- Right-hand outer wall of an indoor vending cabinet, and its only air inlet. 300 a year.
- Datum: front edge and outer underside of the cabinet. The cabinet is 860 mm deep and 1,878 mm high, with 50 mm outside corner radii.
- Roof and floor meet this wall in butt seams 60 mm inboard of its outer face.
- Upright tubes are welded inside, 19 to 59, 381 to 401 and 814 to 854 mm behind the front edge. The back wall closes the rear edge. A sealing strip is welded inside the front.
- Air enters at two places, both centred 609 mm behind the front edge, 338 and 1,248 mm up. An insect mesh of 330 × 440 mm is bonded inside each.
- The fan needs at least 0.13 m² of open area in all, before the mesh.
- A 12 mm test finger must not enter. Customers touch and see this face.

The wall has to close a large face, turn into roof and floor, and let air through without letting fingers in.

I take 1.2 mm DC01 sheet, since the welded uprights stiffen it. Both ends are rolled to the 50 mm radius and run 10 mm straight to the seams, so the welds lie on flat metal. It is powder coated after welding.

Each inlet is a field of 3 × 33 slots, 100 × 8 mm. The 8 mm width stops the test finger. One slot opens 786 mm², so 198 give 0.156 m². A field measures 316 × 424 mm, which leaves the mesh a bonding edge of 7 to 8 mm all round.

The slots decide the process. Their outlines add up to 198 × 209 mm, about 41 m of cutting, whereas a turret press makes each with one stroke. They are punched while the sheet is flat. All cut edges are broken by 0.3 mm on both faces, for hands and for the powder.

The part in build123d (millimetres):

```python
"""Vented side.

The origin is the middle of the outer face: 430 mm behind the cabinet's front edge and 939 mm above its underside.
x runs into the cabinet, y toward its front, z up.
INLETS are given otherwise: y backward from 81 mm before the front edge, z up from the room's floor, 102 mm below the underside.
"""

from build123d import *

RIGHT = (1, 0, 0)
UP = (0, 0, 1)
DOWN = (0, 0, -1)
WIDTH, FLOOR_Z, ROOF_Z, CORNER_R = 960, 102, 1980, 50
HALF, HEIGHT, MID_Z = WIDTH / 2, ROOF_Z - FLOOR_Z, (ROOF_Z + FLOOR_Z) / 2
CABINET_Y, BACK_Y = 81, 941
DEPTH = BACK_Y - CABINET_Y
THIN = 1.2
EDGE_BREAK = 0.3  # the cut edges of the outer panels are brushed to this in the flat, on both faces
SEAM_X = 420  # butt weld of the sides to roof and floor
VENT_SLOT, VENT_PITCH = (100, 8), (108, 13)
INLETS = [(690, 440), (690, 1350)]
INLET_COUNT = (3, 33)


def front(y=0):
    """The plane at y, with x and z as its coordinates."""
    return Plane.XZ.offset(-y)


def side(x=0):
    """The plane at x, with y and z as its coordinates."""
    return Plane.YZ.offset(x)


def grown(size, by):
    return size[0] + 2 * by, size[1] + 2 * by


def outline(plane, points):
    """Sketch of a polygon; a third number rounds that corner."""
    with BuildSketch(plane) as sketch:
        Polygon(*[p[:2] for p in points], align=None)
        for u, v, *radius in points:
            if radius:
                fillet(sketch.vertices().sort_by_distance((u, v, 0))[0], radius[0])
    return sketch.sketch


def fold(plane, points, t, length):
    """A folded strip, length long along the plane's normal. One face runs through points, and the metal lies to their left.
    Bends have an inside radius of t; a third number gives a corner another."""
    spots = [Vector(*p[:2]) for p in points]
    ways = [(b - a).normalized() for a, b in zip(spots, spots[1:])]
    near, far = [], []
    for point, spot, before, after in zip(points, spots, ways[:1] + ways, ways + ways[-1:]):
        mitre = Vector(0, 0, 1).cross(before + after) * (t / (1 + before.dot(after)))
        turn, r = before.cross(after).Z, point[2] if len(point) > 2 else t
        radii = ((), ()) if abs(turn) < 1e-9 else ((r + t,), (r,)) if turn > 0 else ((r,), (r + t,))
        near.append((spot.X, spot.Y, *radii[0]))
        far.append(((spot + mitre).X, (spot + mitre).Y, *radii[1]))
    extrude(outline(plane, near + far[::-1]), length, dir=plane.z_dir)


def break_edges(part, t, size):
    """Chamfers the cut edges of a sheet t thick; a size of 0 leaves it as cut. Round holes would be passed over; this sheet has none."""
    across = lambda edge: edge.geom_type == GeomType.LINE and abs(edge.length - t) < 1e-4
    cut_faces = [face for face in part.faces() if any(map(across, face.edges()))]
    if size:
        chamfer([edge for face in cut_faces for edge in face.edges() if not across(edge) and not edge.is_closed], size)


def wrap(reach, t, length):
    """One side of the round-cornered outline, on x = 0, with its ends turned in to reach."""
    r = CORNER_R - t
    fold(front(length / 2), [(reach, HEIGHT / 2), (0, HEIGHT / 2, r), (0, -HEIGHT / 2, r), (reach, -HEIGHT / 2)], t, length)


def grille(plane, at, count):
    """The hollows of a field of vent slots in thin sheet that lies on the plane, each with both of its edges broken."""
    with BuildPart() as slot:
        with BuildSketch():
            SlotOverall(*VENT_SLOT)
        extrude(amount=THIN)
        for z, way in ((-EDGE_BREAK, UP), (THIN + EDGE_BREAK, DOWN)):
            with BuildSketch(Plane((0, 0, z), RIGHT, way)):
                SlotOverall(*grown(VENT_SLOT, 2 * EDGE_BREAK))
            extrude(amount=2 * EDGE_BREAK, taper=45)
    return [plane.location * Pos(*at) * place * slot.part for place in GridLocations(*VENT_PITCH, *count)]


slots = [slot for y, z in INLETS for slot in grille(side(), (CABINET_Y + DEPTH / 2 - y, z - MID_Z), INLET_COUNT)]
with BuildPart() as part:
    wrap(HALF - SEAM_X, THIN, DEPTH)
    break_edges(part, THIN, EDGE_BREAK)
    add(slots, mode=Mode.SUBTRACT)

result = part.part
```
